A linkage leads a slide through a small ball joint, and this part holds the joint's ball on the linkage. Play or bending here would show directly at a tool that places within 0.05 mm.

All heights are from the ball's centre:

- Ball: 6 mm, hardened, with a hole 2.5 mm across and 4 mm deep from below
- Link: aluminium bar 6 mm thick, its top at -8.875, with a reamed hole of 3.98 mm
- Socket round the ball: its underside is at -2.5, where the opening is 6.2 mm wide; it narrows to 5 mm at -1.9. The stud leans up to 25 degrees in it.
- Load: 240 N sideways at the ball, when the operator pushes against a stop

Make 100 a year.

The lean of 25 degrees inside a 5 mm throat calls for a slim stem, and the 240 N calls for a strong one. The ball's hole settles the diameter at 2.46 mm, with room for adhesive. Its weakest section is 3.7 mm below the centre: 240 x 3.7 / 1.46 = 608 MPa. A plain stainless such as 303 would bend. Bar of 17-4PH, bought aged to H900, yields at about 1,170 MPa and needs no heat treatment after turning.

Below that point the stem widens in a cone to a 6 mm collar, so the stress falls quickly, and the cone starts low enough to clear the leaning socket. The collar is 2.5 mm thick and sits on the link, which fixes the ball's height.

The shank is turned first and holds the part while the stem is cut, which keeps the two in line. It is ground last to 4.005 mm, a press fit without play. In a plain corner below the collar the wheel would leave a radius of about 0.2 mm, which can hold the collar as far off the link. So the shank has an undercut 0.5 mm wide and 0.2 mm deep right below the collar, in which the wheel runs out; at its lower end, with 240 x 9.375 / 4.6 = 489 MPa, it is still stronger than the stem.

The part in build123d (millimetres):

```python
"""Ball stud. Pressed into the short link; the origin is the centre of the ball that is bonded on its stem."""

from build123d import *

RIGHT = (1, 0, 0)
JOURNAL_PRESS = 0.005
RATIO = 8  # the operator's hand moves eight times as far as the ball joint
KING = Vector(30, 82, 50)  # the pantograph's fixed point, where pitch and swing axes cross
MAIN_LENGTH = 168
LEVER_LENGTH = 224
MAIN_HEADING = 17
LEVER_HEADING = -99
LEVER_Z = 36
LEVER_T = 6
HAND_BALL_Z = 57
MAIN_WAY, LEVER_WAY = (Vector(RIGHT).rotate(Axis.Z, turn) for turn in (MAIN_HEADING, LEVER_HEADING))
ELBOW = Vector(KING.X, KING.Y) + MAIN_WAY * MAIN_LENGTH  # the hand lever's pivot
TIE_LENGTH = MAIN_LENGTH - MAIN_LENGTH / RATIO
KNEE = ELBOW - MAIN_WAY * TIE_LENGTH  # the short link's pivot
JOINT = KNEE + LEVER_WAY * (LEVER_LENGTH / RATIO) + Vector(0, 0, KING.Z + (HAND_BALL_Z - KING.Z) / RATIO)  # the ball joint
JOINT_BALL_D, BALL_HOLE, STUD_SEAT, STUD_SHANK, STUD_COLLAR, STUD_NECK = 6, 2.5, LEVER_Z + LEVER_T - JOINT.Z, 4, 2.5, 3.7
SHAFT_LEAD = 0.4
UNDERCUT_W, UNDERCUT_DEPTH = 0.5, 0.2  # the grinding wheel runs out in it, so that the collar seats on the link


def outline(points, plane=Plane.XY):
    """A sketch through corners (u, v), or (u, v, radius) where they are round."""
    with BuildSketch(plane) as sketch:
        Polygon(*[p[:2] for p in points], align=None)
        for u, v, radius in (p for p in points if len(p) == 3):
            fillet(sketch.vertices().sort_by_distance((u, v, 0))[0], radius)
    return sketch.sketch


def turned(points, mode=Mode.ADD):
    """An outline in radius and z, revolved about z."""
    revolve(outline(points, Plane.XZ), Axis.Z, mode=mode)


stem, shank, collar, end = BALL_HOLE / 2 - 0.02, (STUD_SHANK + JOURNAL_PRESS) / 2, JOINT_BALL_D / 2, STUD_SEAT - LEVER_T
with BuildPart() as stud:
    turned([(0, end), (shank - 0.3, end), (shank, end + SHAFT_LEAD), (shank, STUD_SEAT - UNDERCUT_W), (shank - UNDERCUT_DEPTH, STUD_SEAT - UNDERCUT_W), (shank - UNDERCUT_DEPTH, STUD_SEAT),
            (collar, STUD_SEAT), (collar, STUD_SEAT + STUD_COLLAR), (stem, -STUD_NECK), (stem, 0.8), (stem - 0.2, 1), (0, 1)])

result = stud.part
```
